Damp exhaust air from a suction fan runs through an open channel under a circuit board, and this piece closes the channel. The datum is the fan's axis, with y along the channel and heights from the glass. The channel's walls are 1.4 mm thick with their tops at 18.8 mm; it is 48 mm wide up to y = 30, widens to 74 mm at y = 70 and ends at y = 96.4. The fan's round housing has a 35 mm radius and a 2 mm wall, with an outlet 47.2 mm wide at 18.8 mm and 48 mm at 26.5, where a lid closes it; the part above the channel must be shut too. An 11.6 mm chimney rises at (22, 50), a 2.9 mm rod at (6, 52), and posts for 2.2 mm screws end level with the walls at (±22, 80). Beyond y = 92 a spray unit hangs down to 20.7 mm. 50,000 a year.

The cover has to keep moisture off the board, so it closes both the channel and the upper part of the fan's outlet in one moulding. PC-ABS is tough enough for a thin plate held by two screws.

The plate is 1.5 mm thick, which leaves 0.4 mm under the spray unit. It reaches 1.2 mm over the 1.4 mm walls, so it rests on them without sticking out.

At the fan the plate ends in an arc, and a curved upstand follows the housing's wall up to 26.4 mm, 0.1 mm under the lid. It is 46.8 mm wide at its foot and clears the outlet's sides by 0.2 mm there and 0.7 mm at the top. I accept that small leak.

The holes are 12 mm for the chimney, 3.5 mm for the rod and 2.8 mm for the screws.

The model, in FreeCAD:

```python
"""Duct cover. Keeps the damp exhaust from the boards. Its upstand shuts the top of the fan housing's outlet, under the lid."""

import FreeCAD as App
import Part
from FreeCAD import Vector
from math import radians, tan

THIN = 1.6
RIB = 1.4
DRAFT = 1
FINE_DRAFT = 0.6
BIG, SMALL = 2.9, 2.2  # thread-forming screws
CLEAR = {BIG: 3.3, SMALL: 2.6}
DUCT_MOUTH, DUCT_W, DUCT_Y, DUCT_Z, DUCT_COVER_T = 48, 74, (30, 70, 96.4), 18.8, 1.5
DUCT_SCREWS = [(-22, 80), (22, 80)]
PRESSURE_AT = (22, 50)
PRESSURE_BORE = 8
LAMP_AT = (6, 52)
LAMP_D = 3
FAN_R = 35
WELL_TOP = 26.5


def lean(height, draft=DRAFT):
    return abs(height) * tan(radians(draft))


def drafted(points, height, draft=DRAFT):
    """Extrudes a level, anticlockwise polygon up; its sides lean in by the draft."""
    inset = lean(height, draft)
    following = points[1:] + points[:1]
    upper = []
    for before, point, after in zip(points[-1:] + points[:-1], points, following):
        a = (point - before).normalize()
        b = (after - point).normalize()
        upper.append(point + (b - a) * (inset / a.cross(b).z) + Vector(0, 0, height))
    faces = [Part.Face(Part.makePolygon(ring + ring[:1])) for ring in (points, upper)]
    for a, b, c, d in zip(points, following, upper[1:] + upper[:1], upper):
        faces.append(Part.Face(Part.makePolygon([a, b, c, d, a])))
    return Part.Solid(Part.Shell(faces))


def holes(places, diameter, lead=0):
    """Tools for holes through the cover, with a lead-in at the underside."""
    tools = []
    for x, y in places:
        tools.append(Part.makeCylinder(diameter / 2, DUCT_COVER_T + 2, Vector(x, y, DUCT_Z - 1)))
        if lead:
            tools.append(Part.makeCone(diameter / 2 + lead, diameter / 2, lead, Vector(x, y, DUCT_Z)))
    return tools


def duct_plan(height, grow=0):
    """The exhaust channel, from inside the fan's housing to its far end."""
    mouth, wide, (flare, knee, end) = DUCT_MOUTH / 2 + grow, DUCT_W / 2 + grow, DUCT_Y
    side = [(mouth, FAN_R / 2), (mouth, flare), (wide, knee), (wide, end + grow)]
    return [Vector(x, y, height) for x, y in side + [(-x, y) for x, y in reversed(side)]]


cover = drafted(duct_plan(DUCT_Z, RIB - 0.2), DUCT_COVER_T)
cover = cover.cut(holes([(0, 0)], 2 * FAN_R + 0.3))

# upstand: a drafted piece of ring, as wide as the duct's mouth
height = WELL_TOP - 0.1 - DUCT_Z
inset = lean(height, FINE_DRAFT)
base = Vector(0, 0, DUCT_Z)
outer = Part.makeCone(FAN_R + 0.3, FAN_R + 0.3 - inset, height, base)
inner = Part.makeCone(FAN_R - THIN, FAN_R - THIN + inset, height, base)
half = (DUCT_MOUTH - 1.2) / 2
section = Part.makePolygon([
    Vector(-half, 0, DUCT_Z),
    Vector(half, 0, DUCT_Z),
    Vector(half - inset, 0, DUCT_Z + height),
    Vector(-half + inset, 0, DUCT_Z + height),
    Vector(-half, 0, DUCT_Z),
])
block = Part.Face(section).extrude(Vector(0, 2 * FAN_R, 0))
upstand = outer.cut(inner).common(block)
cover = cover.fuse(upstand).removeSplitter()

cover = cover.cut(holes([PRESSURE_AT], PRESSURE_BORE + 4, lead=0.3))
cover = cover.cut(holes([LAMP_AT], LAMP_D + 0.5, lead=0.3))
cover = cover.cut(holes(DUCT_SCREWS, CLEAR[SMALL] + 0.2))

result = cover.removeSplitter()
Part.show(result)
```
